Steam condenses around the outlet manifold of a room humidifier. The water must be caught, and the space under the manifold closed off from the fan's intake behind it. Heights are from the cabinet's bottom edge, depths from the wall, sides from the centre line.

- Manifold: stainless tube 34.9 mm across, lying level 207 mm deep at height 412, from 125 mm left to 72 mm right, where an elbow turns it down, centred 107 mm right. The tray carries it, about 5 N with its pipework.
- Housing: shelf at height 384.2, reaching 85 mm to each side and from the front wall back to 187.8 mm deep; front wall's inner face 226.1 mm deep; side walls 256.1 mm apart. The outlet window's sill is at height 401.
- Grille support: underside at height 411.3, front face 187.8 mm deep.
- Drain: a 6.35 mm tube stub pointing down, 54 mm right and 207 mm deep.
- Fixing: two M4 studs welded under the floor, 70 mm left and 30 mm right, 207 mm deep, through 5.5 mm holes in the shelf.
- Wet steam at 100 °C. 1,500 a year.

Constant hot condensate and welds to a stainless tube lead to 304 sheet, 1.21 mm thick. It is laser cut, folded, welded at the corners and passivated.

The two end walls double as saddles. They rise 15.5 mm from the tray's underside, and the tube sinks about 5 mm into each, which gives an arc to weld along and sets the manifold's height without other brackets.

The front wall stops at the window's sill. The rear wall goes higher, to 0.3 mm under the grille support, and spreads sideways to 0.3 mm from the housing on each side. That extra width alone would not shut off the intake: past the floor's ends, 5 mm on the left and 62 mm on the right, the wall's lower edge is 4 mm above shelf level and beyond 85 mm to either side there is no shelf, so damp air would pass underneath. Closed-cell silicone foam therefore fills both ends between the end wall, the housing and the rear wall: a strip 6 mm wide on the left, and a pad 63 mm wide on the right, cut to fit round the elbow. Both are 39 mm deep, to press lightly into the 38.3 mm between the housing's front wall and the rear wall, and 10 mm high from shelf level up, which laps the rear wall by 6 mm. They go on once the tray, manifold and elbows are welded together, and before these go into the housing. Both are glued to the tray's end and rear walls with silicone adhesive: the strip has no shelf under it, and the pad only 19 mm. The elbow leaves less than 2 mm in front of it and behind, so the pad is open at the back, pushed on from the front and glued to the elbow too; adhesive fills the gap behind the elbow. The foam, the studs and the drain stub are separate pieces, which the model below leaves out.

A 6.5 mm hole takes the drain stub, 12 mm from the right-hand end. The floor is level, so a thin film of water will stay after each run.

The part in FreeCAD (millimetres):

```python
"""Drip tray. The outlet room's floor. Its ends are the manifold's saddles; its corners are welded shut, and drawn open."""

import math

import FreeCAD as App
import Part
from FreeCAD import Vector

T = 1.21
R = 1.6
BEND = R + T
NEST = 0.3
WIDTH = 267
DEPTH = 229
COVER_X = WIDTH / 2
STEAM_WINDOW, STEAM_WINDOW_Z = (112, 75), 441.5
BACK_X = COVER_X - T - 1.5
INNER_X = BACK_X - T
FACE_Y = -DEPTH + T + 0.5
FAN_Z = 452
FAN_FRONT = -170
GRILLE_DEPTH = 16
GRILLE_PLAY = 0.6
FAN_BOTTOM = FAN_Z - 39.5
LIP_Y = FAN_FRONT - GRILLE_DEPTH - GRILLE_PLAY - T
SHELL_X = INNER_X - NEST
SHELL_BOTTOM = 383
SHELL_WINDOW = [size + 6 for size in STEAM_WINDOW]
CARRIER_X = SHELL_X - T - NEST
STEAM_D = 34.925
MANIFOLD_Y = -207
MANIFOLD_Z = 412
TROUGH_X, TROUGH_Z, SADDLE = (-123, 66), SHELL_BOTTOM + T, 15.5  # drip tray under the manifold
TROUGH_DRAIN = (54, MANIFOLD_Y, TROUGH_Z + T)
DRIP_D = 6.35


def folded(across, along, start, length, low, high, low_top, high_top):
    """Folded sheet that runs along one axis: a floor at TROUGH_Z between two upright walls."""
    z = TROUGH_Z

    def at(u, height):
        return along * start + across * u + Vector(0, 0, height)

    def line(a, b):
        return Part.LineSegment(at(*a), at(*b)).toShape()

    def bend(u, side, radius):
        middle = radius * math.sqrt(0.5)
        return Part.Arc(
            at(u + side * radius, z + BEND),
            at(u + side * middle, z + BEND - middle),
            at(u, z + BEND - radius),
        ).toShape()

    profile = Part.Wire([
        line((low, low_top), (low, z + BEND)),
        bend(low + BEND, -1, BEND),
        line((low + BEND, z), (high - BEND, z)),
        bend(high - BEND, 1, BEND),
        line((high, z + BEND), (high, high_top)),
        line((high, high_top), (high - T, high_top)),
        line((high - T, high_top), (high - T, z + BEND)),
        bend(high - BEND, 1, R),
        line((high - BEND, z + T), (low + BEND, z + T)),
        bend(low + BEND, -1, R),
        line((low + T, z + BEND), (low + T, low_top)),
        line((low + T, low_top), (low, low_top)),
    ])
    return Part.Face(profile).extrude(along * length)


(left, right), front, rear, z = TROUGH_X, FACE_Y + T, LIP_Y + T, TROUGH_Z
sill, top = STEAM_WINDOW_Z - SHELL_WINDOW[1] / 2, FAN_BOTTOM - T - NEST
X, Y = Vector(1, 0, 0), Vector(0, 1, 0)

walls = folded(Y, X, left + BEND, right - left - 2 * BEND, front, rear, sill, top)
saddles = folded(X, Y, front + BEND, rear - front - 2 * BEND, left, right, z + SADDLE, z + SADDLE)
lip_bottom = z + BEND + T  # past the floor's ends, glued-on foam closes the gap below
lip = Part.makeBox(2 * CARRIER_X, T, top - lip_bottom, Vector(-CARRIER_X, LIP_Y, lip_bottom))

manifold = Part.makeCylinder(
    STEAM_D / 2, 2 * CARRIER_X, Vector(-CARRIER_X, MANIFOLD_Y, MANIFOLD_Z), X
)
drain = Part.makeCylinder((DRIP_D + 0.15) / 2, 8, Vector(*TROUGH_DRAIN) - Vector(0, 0, 4))

result = walls.fuse(saddles).fuse(lip).cut(manifold).cut(drain).removeSplitter()
Part.show(result)
```
